- Forms the removable shoulder on a small worm's stem, against which a thrust bearing works.
- Datum: the end face of the hardened stem, 2.97 mm across. From there the worm has a relief 0.9 mm long, then an M2.5 x 0.45 thread that ends 2.53 mm from the datum.
- The bearing's washer, 3.2 mm in the bore, lies 0.02 mm from the datum and must run true.
- A lock ring and its tube key, both with a 5.8 mm hole, must pass over it once it is on the worm.
- A gearhead's face stands 1.93 mm from the datum. It has a 4.3 mm mouth, in which the output shaft starts at 2.63 mm.
- Thrust: up to 470 N.
- Must not work loose as the worm reverses.
- In grease, indoors; 6,000 a year, six to a hand.

The washer follows the nut's face, so face and thread are cut in one chucking and lie square. The bar is tempered 42CrMo4 hexagon, so no flats need milling; the nut is then parted off and blackened.

It is 4.5 mm across flats, 5.2 mm over the corners, and so passes the 5.8 mm hole.

Length is the problem. The body can be only 1.8 mm high before the gearhead, and the relief takes 0.9 mm of that. A skirt of 3.8 mm, 0.7 mm long, carries the thread on into the gearhead's mouth and brings the engaged length to 1.6 mm. Even preload and thrust together, 1,070 N, then shear about 10 mm² with less than 110 MPa.

The face has no countersink, because only a narrow ring of it meets the stem, about 2 mm². At 0.3 N m the nut pulls with some 600 N and presses that ring with 300 MPa, which tempered steel bears. The pull is more than the thrust of 470 N, so the face stays on the stem as the worm reverses. Thread locker secures it.

The part in OpenSCAD (millimetres):

```openscad
// Worm nut.
// Its face is turned square and has no countersink: drawn to 0.3 N m on the hard stem, it presses that with 300 MPa. A skirt carries its thread on into the gearhead's mouth.
// Z = 0 is the back of the hexagon, where the skirt starts downward; the face that meets the stem, the brief's datum, is at Z = 1.8.

$fn = 96;

NUT_THREAD = 2.5;
NUT_FLATS = 4.5;
NUT_H = 1.8;
SKIRT_D = 3.8;
SKIRT_L = 0.7;

eps = 0.01;

module nut() {
    difference() {
        union() {
            cylinder(h = NUT_H, r = NUT_FLATS / 2 / cos(30), $fn = 6);
            translate([0, 0, -SKIRT_L])
                cylinder(h = SKIRT_L + eps, d = SKIRT_D);
        }
        translate([0, 0, -SKIRT_L - eps])
            cylinder(h = SKIRT_L + NUT_H + 2 * eps, d = NUT_THREAD);
    }
}

nut();
```
